This cover keeps dust and water jets (IP65) off the electronics of a gas flow controller, 3,000 a year, and sits on a block 103x60 mm with M4 threads on 85x43 and a trench 101x58 outside and 2.3 deep, where 2 mm foam is to be squeezed to 1.3. In mm from the centre of the block's top, a board bracket inside rises to 66.5, stands 23.6 to one side and reaches 39.5 towards the rear. The front wall carries a round socket (Ø18 with 17 flats) at height 15.5, a 15-pole D-sub with posts 25 apart at 38.5 and an M3 earth screw, the rear wall an M12 cable gland at 57.5 with a coil 3.5 behind the block's edge, and the roof four Ø3 light guides at 5.8 pitch from the middle towards the front, 11 off centre on the bracket's side, and an M3 earth lead on its underside.

At 3,000 a year a deep box with bosses inside pays for a die, so it is cast in A380, machined at the openings and painted.

Walls are mostly 2.5 mm with 2.5° of draft inside and out. At the bracket's top edge the inner wall is still 24.6 mm from the centre, 1 mm clear. The roof is at 76.8 mm, which leaves 7.8 mm over the bracket, but only 2.3 mm at its rear end, where a corner boss hangs over it.

The rim lands on the block. A tongue 1 mm deep, 100.7 x 57.7 mm outside, drops into the trench with 0.15 mm of play, centres the cover and leaves the foam 1.3 mm.

Socket and gland holes are machined square to the sloping walls, so their seals lie flat. The round hole has flats that stop its socket turning. Both earth threads are blind and let no water in; the outer one sits in a cast gusset behind a spot face. Corner bosses, 8 mm high, take counterbores 5 mm deep for the M4 heads and their seals.

CAD program (build123d, mm):

```python
"""Housing."""

from math import radians, tan
from build123d import *

PITCH = {3: 0.5, 4: 0.7}
CLEAR = {3: 3.4, 4: 4.5}
POINT = 140
WIDTH = 60
HEIGHT = 34.5
SENSOR_L = 103
TRENCH = (SENSOR_L - 2, WIDTH - 2)
TRENCH_R = 2.5
TONGUE, TONGUE_H = [v - 0.3 for v in TRENCH], 1  # centres the housing in the trench and squeezes the gasket
RIM_Z, TOP_Z = HEIGHT, 111.3
HOUSING_H = TOP_Z - RIM_Z
WALL, DRAFT, CORNER_R = 2.5, 2.5, 1
HOUSING_SCREWS, HOUSING_SINK_D, HOUSING_SINK = (85, 43), 8, 5
BOSS_R = 6
BOSS_H = 8
PIPE_SINK_D = 4.5
PIPE_SINK = 0.8
EARTH_THREAD, EARTH_DRILL, GUSSET = 4.6, 5.4, 14.4  # a blind thread
BOND_BOSS = (-24, 8)
BOND_BOSS_D = 6
BOND_BOSS_H = 9
BOND_THREAD = 5.5
ROUND_FLATS = 17
FLUTES, FLUTE_PITCH, FLUTE_R, FLUTE_DEPTH, FLUTE_L, FLUTE_IN = 11, 5.8, 1.8, 1, 21, 8
TOP_LABEL = (60, 34)
LABEL_PLAY = 0.5
LABEL_RECESS = 0.3
LAMPS = [(-i * FLUTE_PITCH, -11) for i in range(4)]
LAMP_D = 3
ROUND_V, DSUB_V, BUSH_V = 50 - RIM_Z, 73 - RIM_Z, 92 - RIM_Z
ROUND_HOLE = (18.2, ROUND_FLATS + 0.1)
BUSH_HOLE = 12.2
DSUB_POSTS, DSUB_HOLE, DSUB_RECESS, DSUB_EAR, DSUB_SINK = 25, (18, 9.4), (20.5, 11.6), 7.5, 1.2  # IEC 60807 shell size E
EARTH_SPOT_D, EARTH_SPOT = 7.5, 0.1  # bare metal under the washers
EARTH_AT, EARTH_MARK_AT, EARTH_MARK_D, EARTH_PAD = (-25.3, ROUND_V), (-25.3, 8), 6, 5
UP, DOWN = (Align.CENTER, Align.CENTER, Align.MIN), (Align.CENTER, Align.CENTER, Align.MAX)
SLOPE = tan(radians(DRAFT))
FRONT = Plane((-SENSOR_L / 2, 0, 0), (0, -1, 0), (-1, 0, SLOPE))
REAR = Plane((SENSOR_L / 2, 0, 0), (0, 1, 0), (1, 0, SLOPE))


def corners(size):
    return [(sx * size[0] / 2, sy * size[1] / 2) for sx, sy in ((-1, -1), (-1, 1), (1, 1), (1, -1))]


def tip(d):
    return d / 2 / tan(radians(POINT / 2))


def drilled(d, depth):
    Cylinder(d / 2, depth, align=DOWN, mode=Mode.SUBTRACT)
    with Locations((0, 0, -depth)):
        Cone(0, d / 2, tip(d), align=DOWN, mode=Mode.SUBTRACT)


def tapped(d, depth, core=None):
    Cylinder(d / 2, depth, align=DOWN, mode=Mode.SUBTRACT)
    drilled(d - PITCH[d], core or depth + 3 * PITCH[d])


def flatted(d, flats):
    with BuildSketch() as outline:
        Circle(d / 2)
        Rectangle(flats, 2 * d, mode=Mode.INTERSECT)
        fillet(outline.vertices(), d / 4)
    return outline.sketch


def d_shape(width, height, radius):
    with BuildSketch() as outline:
        Trapezoid(width + height * tan(radians(10)), height, 80, rotation=180)
        fillet(outline.vertices(), radius)
    return outline.sketch


def make_flute():
    """The room of one groove, over the upper edge on the -y side."""
    off = FLUTE_R - FLUTE_DEPTH
    edge = (0, (HOUSING_H + off) * SLOPE - WIDTH / 2 - off, HOUSING_H + off)
    with BuildPart() as flute:
        for angle, length in ((-DRAFT, FLUTE_L), (90, FLUTE_IN)):
            with BuildSketch(Location(edge, (angle + 90, 0, 0))):
                SlotCenterToCenter(2 * length, 2 * FLUTE_R, rotation=90)
                split(bisect_by=Plane.YZ)
            revolve(axis=Axis(Location(edge, (angle, 0, 0))))
    return flute.part


def make_housing_hollow():
    with BuildPart() as hollow:
        with BuildSketch():
            Rectangle(SENSOR_L - 2 * WALL, WIDTH - 2 * WALL)
        extrude(amount=HOUSING_H - WALL, taper=DRAFT)
        with BuildSketch(Plane.XY.offset(HOUSING_H)):  # screw bosses
            with GridLocations(HOUSING_SCREWS[0] + 2 * BOSS_R, HOUSING_SCREWS[1] + 2 * BOSS_R, 2, 2):
                RectangleRounded(4 * BOSS_R, 4 * BOSS_R, BOSS_R)
        extrude(amount=-BOSS_H, taper=4, mode=Mode.SUBTRACT)
        with BuildSketch(Plane.XY.offset(HOUSING_H)):  # gusset for the earth thread
            with Locations((-SENSOR_L / 2, WIDTH / 2)):
                RegularPolygon(GUSSET, 4)
        extrude(amount=ROUND_V - EARTH_PAD - HOUSING_H, taper=1, mode=Mode.SUBTRACT)
        fillet(hollow.edges().filter_by_position(Axis.Z, 1, HOUSING_H), CORNER_R)
        with Locations((*BOND_BOSS, HOUSING_H - BOND_BOSS_H)):
            Cone(BOND_BOSS_D / 2, BOND_BOSS_D / 2 + 0.6, BOND_BOSS_H, align=UP, mode=Mode.SUBTRACT)
        fillet(hollow.edges(Select.NEW), CORNER_R)
    return hollow.part


def make_housing_casting():
    with BuildPart() as casting:
        with BuildSketch():
            Rectangle(SENSOR_L, WIDTH)
        extrude(amount=HOUSING_H, taper=DRAFT)
        fillet(casting.edges().filter_by_position(Axis.Z, 1, HOUSING_H + 1), CORNER_R)
        add(make_housing_hollow(), mode=Mode.SUBTRACT)
        with PolarLocations(0, 2), GridLocations(FLUTE_PITCH, 0, FLUTES, 1):
            add(make_flute(), mode=Mode.SUBTRACT)
        with BuildSketch(Plane.XY.offset(HOUSING_H)):
            RectangleRounded(TOP_LABEL[0] + 2 * LABEL_PLAY, TOP_LABEL[1] + 2 * LABEL_PLAY, 2)
        extrude(amount=-LABEL_RECESS, taper=10, mode=Mode.SUBTRACT)
        with Locations((0, 0, HOUSING_H)), Locations(corners(HOUSING_SCREWS)):  # cored counterbores
            Cone(HOUSING_SINK_D / 2 - 0.7, HOUSING_SINK_D / 2 - 0.3, HOUSING_SINK - 0.4, align=DOWN, mode=Mode.SUBTRACT)
            Cone(CLEAR[4] / 2 - 0.5, CLEAR[4] / 2, BOSS_H - 1.2, align=DOWN, mode=Mode.SUBTRACT)
    return casting.part


DSUB_POST_AT = [(s * DSUB_POSTS / 2, 0) for s in (-1, 1)]

with BuildPart() as housing:
    add(make_housing_casting())
    with BuildSketch():
        RectangleRounded(*TONGUE, TRENCH_R)
        add(Face(housing.faces().sort_by(Axis.Z)[0].inner_wires()[0]), mode=Mode.SUBTRACT)
    extrude(amount=-TONGUE_H)
    with Locations(Location((*BOND_BOSS, HOUSING_H - BOND_BOSS_H), (180, 0, 0))):
        tapped(3, BOND_THREAD)
    with Locations((0, 0, HOUSING_H)):
        with Locations(corners(HOUSING_SCREWS)):
            CounterBoreHole(CLEAR[4] / 2, HOUSING_SINK_D / 2, HOUSING_SINK, BOSS_H + 1)
        with Locations(LAMPS):
            CounterBoreHole(LAMP_D / 2, PIPE_SINK_D / 2, LABEL_RECESS + PIPE_SINK, 2 * WALL)
    with BuildSketch(FRONT), Locations((0, ROUND_V)):
        add(flatted(*ROUND_HOLE))
    extrude(amount=-2 * WALL, mode=Mode.SUBTRACT)
    with Locations(FRONT):
        with Locations((0, DSUB_V)), Locations(DSUB_POST_AT):
            CounterBoreHole(CLEAR[3] / 2, DSUB_EAR / 2, DSUB_SINK, 2 * WALL)
        with Locations(EARTH_AT):
            tapped(3, EARTH_THREAD, EARTH_DRILL)
            Hole(EARTH_SPOT_D / 2, EARTH_SPOT)
        with Locations(EARTH_MARK_AT):
            Hole(EARTH_MARK_D / 2, LABEL_RECESS)
    for size, depth in ((DSUB_RECESS, DSUB_SINK), (DSUB_HOLE, 2 * WALL)):
        with BuildSketch(FRONT), Locations((0, DSUB_V)):
            add(d_shape(*size, size[1] / 3))
        extrude(amount=-depth, mode=Mode.SUBTRACT)
    with Locations(REAR), Locations((0, BUSH_V)):
        Hole(BUSH_HOLE / 2, 2 * WALL)

result = housing.part
```
